A robot stands on four legs of 100 mm square steel tube with 8 mm walls. Each leg is welded to a 20 mm steel foot that is anchored to the floor. The foot needs bracing against the leg's two outer faces, one brace on the middle of each face.

Measured from the corner where the leg's face meets the top of the foot:
- The foot runs 105 mm outward.
- The anchor stands 55 mm out and 105 mm to one side of the leg's middle. A spare anchor hole lies 60 mm out and 50 mm to the other side. Both need room for a 37 mm washer and a spanner.
- In an emergency stop the anchor pulls 47 kN. It stands 55 mm beyond both outer faces, so each brace has the whole pull to hold at that lever.
- The floor is often wet.
- 32,000 are needed a year.

The brace has to carry the moment of the whole 47 kN from 55 mm out back to the leg. A flat triangle standing on edge does this with the least steel. S235 plate welds straight to the tube and foot, and a laser cuts it complete, with no second operation.

It is 15 mm thick and 100 mm along each leg of the triangle. Where it meets the tube the stress is 47,000 x 55 / (15 x 100² / 6) = 103 MPa, under half of the steel's 235 MPa, which leaves room for the welds and for rust. It ends 5 mm short of the foot's edge.

Both tips are cut off 12 mm high, because a sharp point would burn away under the weld. The inner corner is left square, without a notch, so the weld between leg and foot must stop on either side of the gusset. At 15 mm wide it stays well clear of both washers.

The model, in CadQuery:

```python
"""Stand gusset, drawn lying flat: its inner corner is the origin, x runs out along the foot, y up the leg and z through the thickness."""

import cadquery as cq

THICKNESS = 15
CORNERS = [(0, 0), (100, 0), (100, 12), (12, 100), (0, 100)]

result = cq.Workplane("XY").polyline(CORNERS).close().extrude(THICKNESS)
```
